M10 screws hold the deck and the wheel guides to a welded frame of S235 box tube with 5 mm walls, and this part gives each screw its thread. It sits in a 16 mm hole, flush with the outside of the tube, where the mating piece must lie flat; at the guides the hole's mouth is countersunk to 25 mm. The screws reach 10 to 13 mm in, and a guide screw is tightened to 45 N m and then sees up to about 5 kN of working pull. We fit 1,040 a year.

A 5 mm wall holds only about three turns of M10, too few for a screw tightened to 45 N m, which clamps with roughly 45 / (0.2 x 0.010) = 22 kN. A bush 12 mm long gives eight turns.

It is turned from S235, the same steel as the tube, so it welds without trouble. The outside is 15.9 mm, which drops into the 16 mm hole with 0.1 mm of play.

There is no flange, because the outer face has to end flush. Instead the outer edge has a 1.5 mm bevel that takes the weld, and the bead is dressed flat afterwards. At a guide screw the bevel alone would not hold: a weld 1.5 mm deep round the bush has 75 mm², and 22 kN puts about 290 MPa of shear on it, where S235 yields at about 135. So there the weld must also fill the 90 degree countersink, 4.5 mm deep. That gives 225 mm² and about 100 MPa, or 120 MPa even with the whole 5 kN of working pull added. The deck screws' bushes have the bevel alone, so those screws must be tightened to no more than 15 N m: that clamps with 7.5 kN and puts 100 MPa on the 75 mm². It is enough, as lifting the 170 kg chassis by its handles pulls each of their eight screws with only about 0.2 kN. The thread is chased after welding, to clear spatter and any distortion.

The model, in build123d:

```python
"""Thread bush."""

from build123d import *

BUSH_D, BUSH_L, BUSH_PLAY = 16, 12, 0.1  # welded in for each deck and guide screw


def outline(corners):
    """A face through corners (x, y) or (x, y, radius)."""
    area = sum(a[0] * b[1] - b[0] * a[1] for a, b in zip(corners, [*corners[1:], corners[0]]))
    with BuildSketch() as face:
        Polygon(*[c[:2] for c in (corners if area > 0 else corners[::-1])], align=None)
        for x, y, *radius in corners:
            if radius:
                fillet(face.vertices().sort_by_distance((x, y, 0))[0], radius[0])
    return face.sketch


BUSH_R = (BUSH_D - BUSH_PLAY) / 2
BUSH_OUTSIDE = [(BUSH_R - 1.5, 0), (BUSH_R, -1.5), (BUSH_R, -BUSH_L)]  # the bevel takes the weld, which is dressed flush; the thread is chased afterwards
profile = [(5, 0), *BUSH_OUTSIDE, (5, -BUSH_L)]

with BuildPart() as body:
    with BuildSketch(Plane.XZ):
        add(outline(profile))
    revolve(axis=Axis.Z)

result = body.part
```
